Upper arm and forearm of a teleoperation master are the same hollow link, made of a front and a rear half. Design the rear half. Heights run down from the top; the halves meet in a plane through the link's axis.

- Top: a bearing housing with a 55 mm rim. Below the rim it has a groove 1.6 high with a 49.4 root. Two wings, 2.5 thick, lie in the seam plane, with screw holes at 9, 19 to each side.
- Bottom, at 170: a hollow plastic stem, 25 across there and 27.8 at 132, with screw holes on its centre line at 138 and 160. To the rear these open into conical seats, 6.4 across at 1.25 behind the seam plane and 8 across at 2.65. The link is 30 across here.
- The front half has bosses for 2.5 mm thread-forming screws at those four places and at 90 on the centre line. Beside both seams it has pairs of ribs, 8.25 apart, at 40, 85, 108 and 125. Its bosses end 1.25 in front of the seam plane. Along both seams runs a lip, 0.8 high and 0.65 thick, 0.85 in from the skin.
- Leads run inside.
- Load: 7.4 N m of twist, 11.5 N m of bending at the top.
- 800 a year.

Twist is the hard case. If the halves could slip along their seams, each would be an open trough, and 7.4 N m would give almost 90 MPa of shear in a 1.5 mm wall. Locked together as a closed tube, the same wall sees about 2.5 MPa. So eight tabs, 8 mm wide, reach 3 mm across the seams between the front half's ribs, with about 0.1 mm of play. The stress at the tabs' edges is estimated close to the material's limit and has to be tested.

At the top, an inward flange reaches into the housing's groove and carries the bending. It thins from 1.55 mm at the groove's mouth to 1.4 at its tip, so it has about 0.05 mm of play in the 1.6 mm groove. At the bottom, the two stem screws draw cones on the shell's bosses into the stem, which takes out the play.

At 800 a year a mould pays, in PC-ABS. All five screw wells open to the rear, so pins in the mould form them without slides. A rebate along each seam takes the front half's lip.

CAD program (FreeCAD, mm):

```python
"""Arm rear shell."""

import math
import FreeCAD as App
import Part
from FreeCAD import Vector

WALL = 1.5  # the shells' usual wall
DRAFT = 1
CLEAR = {2: 2.2, 2.5: 2.8, 3: 3.4, 5: 5.5}
COUNTERBORE = {2: 4.2, 2.5: 5.4, 3: 6.4}
SEAT = 1.5
RING_D = 55
WING_T = 2.5  # what the arm's shells clamp
HOOK, HOOK_ROOT, HOOK_TIP = 1.2, 1.6, 1.4  # the inward flange at the top of the arm's shells: it reaches into a machined groove and carries the bending
LIP_HIGH = 0.8
REBATE = 0.75
ARM_LONG = 170
ARM_ROWS = [(0, 27.5), (-12, 27.1), (-28, 26), (-62, 22.5), (-98, 19), (-132, 16.5), (-156, 15.4), (-ARM_LONG, 15.1)]  # z, radius
ARM_TOP_SCREWS, ARM_MID_SCREW, STEM_SCREWS = [(-19, -9), (19, -9)], (0, -90), (10, 32)
ARM_WELL_D = 8
ARM_TABS = (-40, -85, -108, -125)  # tabs across the seams, so that the shells twist as one tube
TAB_WIDE, TAB_T, TAB_REACH, TAB_LEAD, TAB_ROOT_R = 8, 1.6, 3, 0.5, 0.3
TAB_PLAY, TAB_TIP_PLAY = 0.1, 0.4
STEM_D = 25
STEM_TOP_D = 27.8
STEM_LONG = 38
CONE_TIP = 6.4
CONE_LONG = 1.4
CUFF_PLAY, CUFF_RUN_OUT = 0.3, (36.5, -102)  # round the stem the shells' wall is thicker; diameter and z where that has run out
FAR = 250
ORIGIN, ALONG_Z = Vector(0, 0, 0), Vector(0, 0, 1)


def rounds(d, z0, z1, spots, top=None):
    """Bosses or holes from z0 to z1 at (x, z) spots; heights count towards the front. With top, the diameter at z1."""
    front = Vector(0, -1, 0)
    if top:
        return [Part.makeCone(d / 2, top / 2, z1 - z0, Vector(x, -z0, z), front) for x, z in spots]
    return [Part.makeCylinder(d / 2, z1 - z0, Vector(x, -z0, z), front) for x, z in spots]


def drafted(d, height):
    return d + 2 * height * math.tan(math.radians(DRAFT))


def section(outline):
    """A face in the XZ plane through (diameter, z) corners."""
    points = [Vector(d / 2, 0, z) for d, z in outline]
    return Part.Face(Part.makePolygon(points + points[:1]))


def arm_profile(inset):
    curve = Part.BSplineCurve()
    curve.interpolate([Vector(radius - inset, 0, z) for z, radius in ARM_ROWS])
    return curve


def arm_section(inset=0):
    """Half the lengthwise section of a long link, from its axis to its profile."""
    curve = arm_profile(inset)
    rest = Part.makePolygon([curve.EndPoint, Vector(0, 0, -ARM_LONG), ORIGIN, curve.StartPoint])
    return Part.Face(Part.Wire([curve.toShape(), *rest.Edges]))


def half_turned(face):
    """The rear half of a solid of revolution about z."""
    return face.revolve(ORIGIN, ALONG_Z, 180)


def arm_bands(outer, inner):
    """The two strips along the shells' seam, between two insets."""
    band = arm_section(outer).cut(arm_section(inner)).Faces[0]
    return [band, band.rotated(ORIGIN, ALONG_Z, 180)]


ARM_STEM_SCREWS = [(0, z - ARM_LONG) for z in STEM_SCREWS]
ARM_SCREWS = [*ARM_TOP_SCREWS, ARM_MID_SCREW, *ARM_STEM_SCREWS]
HOOK_D = 2 * (ARM_ROWS[0][1] - WALL - HOOK)


def arm_room():
    """The section of the hollow of one shell."""
    spread = HOOK_D + 2 * HOOK + 0.2
    limits = section([(0, 0), (HOOK_D, 0), (HOOK_D, -HOOK_TIP), (spread, -HOOK_ROOT), (spread, CUFF_RUN_OUT[1]), CUFF_RUN_OUT,
                      (STEM_TOP_D + CUFF_PLAY, STEM_LONG - ARM_LONG), (STEM_D + CUFF_PLAY, -ARM_LONG), (0, -ARM_LONG)])
    return arm_section(WALL).common(limits).Faces[0]


def seam_tab():
    """On the rear shell: it reaches across the seam, inside the front shell's lip. x runs along the seam, y inwards from the wall, z to the rear.."""
    step = LIP_HIGH + 0.2
    height = TAB_REACH + RING_D / 2
    wires = []
    for z, grow in [(-TAB_REACH, 0), (RING_D / 2, height * math.tan(math.radians(DRAFT / 2)))]:
        x, y = TAB_WIDE / 2 + grow, TAB_T + grow
        wires.append(Part.makePolygon([Vector(-x, -y, z), Vector(x, -y, z), Vector(x, y, z), Vector(-x, y, z), Vector(-x, -y, z)]))
    tab = Part.makeLoft(wires, True, True)
    lead = [e for e in tab.Edges
            if abs(e.CenterOfMass.z + TAB_REACH) < 0.01 and abs(abs(e.CenterOfMass.x) - TAB_WIDE / 2) < 0.01]
    tab = tab.makeChamfer(TAB_LEAD, lead)

    corners = [(TAB_PLAY, step), (-2 * TAB_T, step), (-2 * TAB_T, -TAB_REACH), (TAB_TIP_PLAY, -TAB_REACH), (TAB_PLAY, step)]
    outline = Part.makePolygon([Vector(-TAB_WIDE, y, z) for y, z in corners])
    relief = Part.Face(outline).extrude(Vector(2 * TAB_WIDE, 0, 0))
    root = [e for e in relief.Edges
            if abs(e.CenterOfMass.y - TAB_PLAY) < 0.01 and abs(e.CenterOfMass.z - step) < 0.01]
    return tab.cut(relief.makeFillet(TAB_ROOT_R, root))


def seam_lock():
    """The tabs of the rear shell, along the inner edges of its seams.."""
    room, tab, tabs = arm_room(), seam_tab(), []
    for z in ARM_TABS:
        line = Part.makeLine(Vector(1, 0, z), Vector(RING_D, 0, z))
        wall = min(room.Edges, key=lambda e: e.distToShape(line)[0])
        at = wall.distToShape(line)[1][0][0]
        tangent = wall.tangentAt(wall.Curve.parameter(at))
        out = Vector(tangent.z, 0, -tangent.x)
        if out.x < 0:
            out = out * -1
        for way in (-1, 1):
            turn = App.Rotation(Vector(out.z, 0, -way * out.x), Vector(-way * out.x, 0, -out.z), Vector(0, 1, 0), "ZXY")
            tabs.append(tab.transformed(App.Placement(Vector(way * at.x, 0, z), turn).toMatrix()))
    front = Part.makeBox(2 * FAR, FAR, 2 * FAR, Vector(-FAR, -FAR, -FAR))
    keep = half_turned(arm_section(WALL / 2)).fuse(front)
    return Part.makeCompound(tabs).common(keep)


def arm_shell():
    """What the shell starts from: the skin, with an inward flange and the seam's chamfer at its top, and a cuff round the stem."""
    skin = arm_section().cut(arm_room())
    skin = skin.cut(section([(RING_D - 1, 0.1), (RING_D + 1, 0.1), (RING_D + 1, -0.9)]))
    return half_turned(skin.Faces[0])


def arm_well_foot(spot):
    """Where a rear boss ends: on a wing, or on the front boss."""
    return -WING_T / 2 if spot == ARM_MID_SCREW else WING_T / 2


def make_arm_rear():
    reach = RING_D / 2
    shell = arm_shell()
    for band in arm_bands(REBATE, WALL + 2 * HOOK):
        shell = shell.cut(band.extrude(Vector(0, LIP_HIGH + 0.2, 0)))
    shell = shell.fuse(seam_lock().Solids).removeSplitter()

    wells = rounds(drafted(ARM_WELL_D, reach), -reach, -WING_T / 2, [*ARM_TOP_SCREWS, ARM_MID_SCREW], top=ARM_WELL_D)
    stem_wells = rounds(drafted(ARM_WELL_D, reach), -reach, -WING_T / 2 - CONE_LONG, ARM_STEM_SCREWS, top=ARM_WELL_D)
    tips = rounds(ARM_WELL_D, -WING_T / 2 - CONE_LONG, -WING_T / 2, ARM_STEM_SCREWS, top=CONE_TIP)
    wells += [well.fuse(tip) for well, tip in zip(stem_wells, tips)]
    inside = half_turned(arm_section(WALL / 2))
    for well in wells:
        shell = shell.fuse(well.common(inside))
    shell = shell.fuse(rounds(ARM_WELL_D, -WING_T / 2, WING_T / 2, [ARM_MID_SCREW], top=ARM_WELL_D - 0.1)[0])
    shell = shell.removeSplitter()

    for spot in ARM_SCREWS:
        shell = shell.cut(rounds(drafted(COUNTERBORE[2.5], reach), -reach, -arm_well_foot(spot) - SEAT, [spot], top=COUNTERBORE[2.5])[0])
    for hole in rounds(CLEAR[2.5], -reach, WING_T, ARM_SCREWS):
        shell = shell.cut(hole)
    return shell.removeSplitter()


result = make_arm_rear()
Part.show(result)
```
